In a ride's bucket seat, a padded wing on each side of the backrest keeps the rider from sliding out. This part is the outer skin of the left wing; a foam core will be moulded to fit inside it.

- The wing lies on the flat front of the backrest. The skin's edge is sewn to the backrest's cover. Next to it is a back pad that reaches 160 mm from the seat's centre and is about 45 mm thick at the ribs.
- The next seat's centre is 466 mm away, and its right wing needs the same room.
- It holds a 100 kg rider at 10° of tilt, or 170 N sideways. Shoulders and arms must stay free.
- It is wiped clean daily.
- 360 a year.

The rider leans on the wing at the ribs, so it is highest there: 97 mm, at 150 mm above its seat-side datum, about 50 mm proud of the pad. It falls to about 67 mm further up and to 25 mm near its top, where the arms need room.

At its base the wing is about 70 mm wide and reaches 231 mm from the seat's centre. That leaves 4 mm between neighbouring seats. The outer flank stands almost upright, while the inner one slopes outward, so the body slides in and is caught gradually.

The skin is 1 mm imitation leather, which wipes clean. It is stretched over the foam's shape, glued, and trimmed 10 mm outside the drawn edge, which leaves enough for the seam. The flanks run smoothly into the crest, so the sheet lies on them without folds. The two ends are rounded, but too steep and narrow for stretching alone: at the lower one the way down from the crest is about 83 mm, so a flat sheet brings a half circle of about 260 mm to a base of about 120 mm. The surplus must be cut out as darts at both ends, and these sewn up, before the skin is glued on. The flat back stays open: it lies on the backrest, where nobody sees or touches it.

CAD program (FreeCAD, mm):

```python
"""Left wing cover, lying on its back. x runs up the backrest from the seat-side datum, and the wing begins at x = 8.
y = 0 is the seat's centre, with the left at -y; z = 0 is the backrest's front. Darts and seam allowance aren't drawn."""

import FreeCAD as App
import Part
from FreeCAD import Vector
import math

SIDES = (1, -1)
HIDE_T = 1
WING = [(8, 157, 209, 64, 2.4), (70, 157, 221, 86, 2.4), (150, 159, 229, 98, 2.4), (250, 160, 231, 90, 2.4), (350, 160, 231, 70, 2.4), (450, 158, 229, 68, 2.4), (520, 157, 221, 64, 2.4), (575, 158, 206, 48, 2.4), (645, 165, 184, 26, 2.4)]
WING_SKEW = 0.17  # the crest lies toward the outside
FOAM_DRAFT = 2


def spline(points, start, end):
    """A cubic through the points at unit parameter steps, with these end derivatives."""
    poles = [p * 6 for p in points[1:-1]]
    poles[0] = poles[0] - (points[0] * 3 + start) * 0.5
    poles[-1] = poles[-1] - (points[-1] * 3 - end) * 0.5
    pivots = [3.5] + [4.0] * (len(poles) - 2) + [3.5]
    for i in range(1, len(poles)):
        poles[i] = poles[i] - poles[i - 1] * (1 / pivots[i - 1])
        pivots[i] -= 1 / pivots[i - 1]
    poles[-1] = poles[-1] * (1 / pivots[-1])
    for i in range(len(poles) - 2, -1, -1):
        poles[i] = (poles[i] - poles[i + 1]) * (1 / pivots[i])
    poles = [points[0], points[0] + start * (1 / 3), *poles, points[-1] - end * (1 / 3), points[-1]]
    curve = Part.BSplineCurve()
    curve.buildFromPolesMultsKnots(poles, [4] + [1] * (len(points) - 2) + [4], [float(k) for k in range(len(points))], False, 3)
    return curve.toShape()


def section(x, y0, y1, height, n, skew):
    """Half a superellipse across x on a flat back, with draft; n is 2 for an ellipse, 6 for nearly square."""
    y, half = (y0 + y1) / 2, (y1 - y0) / 2
    shift = skew * height
    lean = math.tan(math.radians(FOAM_DRAFT)) * height + shift
    turns = [k * math.pi / 400 for k in range(401)]
    rise = [abs(math.sin(t)) ** (2 / n) if 0 < k < 400 else 0 for k, t in enumerate(turns)]
    fine = [Vector(x, y + shift * r + (half - lean * r) * math.copysign(abs(math.cos(t)) ** (2 / n), math.cos(t)), height * r - 1) for t, r in zip(turns, rise)]
    run = [0]
    for a, b in zip(fine, fine[1:]):
        run.append(run[-1] + (b - a).Length)
    spots = [(sum(r <= s for r in run) - 1, s) for s in [run[-1] * k / 16 for k in range(1, 16)]]
    points = [fine[0], *(fine[i] + (fine[i + 1] - fine[i]) * ((s - run[i]) / (run[i + 1] - run[i])) for i, s in spots), fine[-1]]
    ways = [Vector(0, way * shift - lean, way * height).normalize() * (run[-1] / 16) for way in SIDES]
    return Part.Wire([spline(points, *ways), Part.makeLine(fine[-1], fine[0])])


def rounded(row, depth, narrow):
    """Rows that close an end over depth; narrow is the share of the width that goes with the height."""
    x, y0, y1, height, n = row
    y = (y0 + y1) / 2
    return [(x + depth * (1 - math.sqrt(1 - f * f)), *(y + (edge - y) * (1 - narrow * (1 - f)) for edge in (y0, y1)), height * f, n) for f in (0.15, 0.3, 0.45, 0.6, 0.72, 0.83, 0.92, 0.97, 1)]


def even(rows, count=40):
    """Rows at even steps, on curves that pass through the given ones and never overshoot them."""
    steps = [math.hypot(b[0] - a[0], max(abs(v - u) for u, v in zip(a[1:4], b[1:4]))) for a, b in zip(rows, rows[1:])]
    rates = [[(v - u) / h for u, v in zip(a, b)] for a, b, h in zip(rows, rows[1:], steps)]
    slopes = [rates[0], *([2 * p * q / (p + q) if p * q > 0 else 0 for p, q in zip(a, b)] for a, b in zip(rates, rates[1:])), rates[-1]]
    out = []
    for i in range(count):
        s, k = i * sum(steps) / (count - 1), 0
        while k < len(steps) - 1 and s > steps[k]:
            s, k = s - steps[k], k + 1
        t, h = s / steps[k], steps[k]
        out.append([(1 + 2 * t) * (1 - t) ** 2 * a + t * (1 - t) ** 2 * h * p + t * t * (3 - 2 * t) * b + t * t * (t - 1) * h * q for a, b, p, q in zip(rows[k], rows[k + 1], slopes[k], slopes[k + 1])])
    return out


def pillow(rows, start, end, skew=0, under=0):
    """A smooth body along x with a flat back on z = 0; start and end are (depth, narrow) of its rounded ends. under: how far inside the rows it stays."""
    rows = [(x + under * ((k == 0) - (k == len(rows) - 1)), y0 + under, y1 - under, height - under, n) for k, (x, y0, y1, height, n) in enumerate(rows)]
    rows = rounded(rows[0], start[0] - under, start[1]) + rows[1:-1] + rounded(rows[-1], under - end[0], end[1])[::-1]
    loft = Part.makeLoft([section(*row, skew) for row in even(rows)], True, False, False, 8)
    return loft.cut(Part.makeBox(1000, 1000, 10, Vector(-100, -500, -10)))


FORMS = {"wing": (WING, (40, 0.3), (30, 0.6), WING_SKEW)}


def body(name, under=HIDE_T):
    """An upholstered body without its channels: the foam, or with under = 0 the foam and its cover."""
    return pillow(*FORMS[name], under=under)


def seat_cover(name):
    """The skin of a body, open at its flat back."""
    return body(name, 0).cut(body(name))


def make_right_wing_cover():
    return seat_cover("wing")


piece = make_right_wing_cover()

result = piece.mirror(Vector(0, 0, 0), Vector(0, 1, 0))
Part.show(result)
```
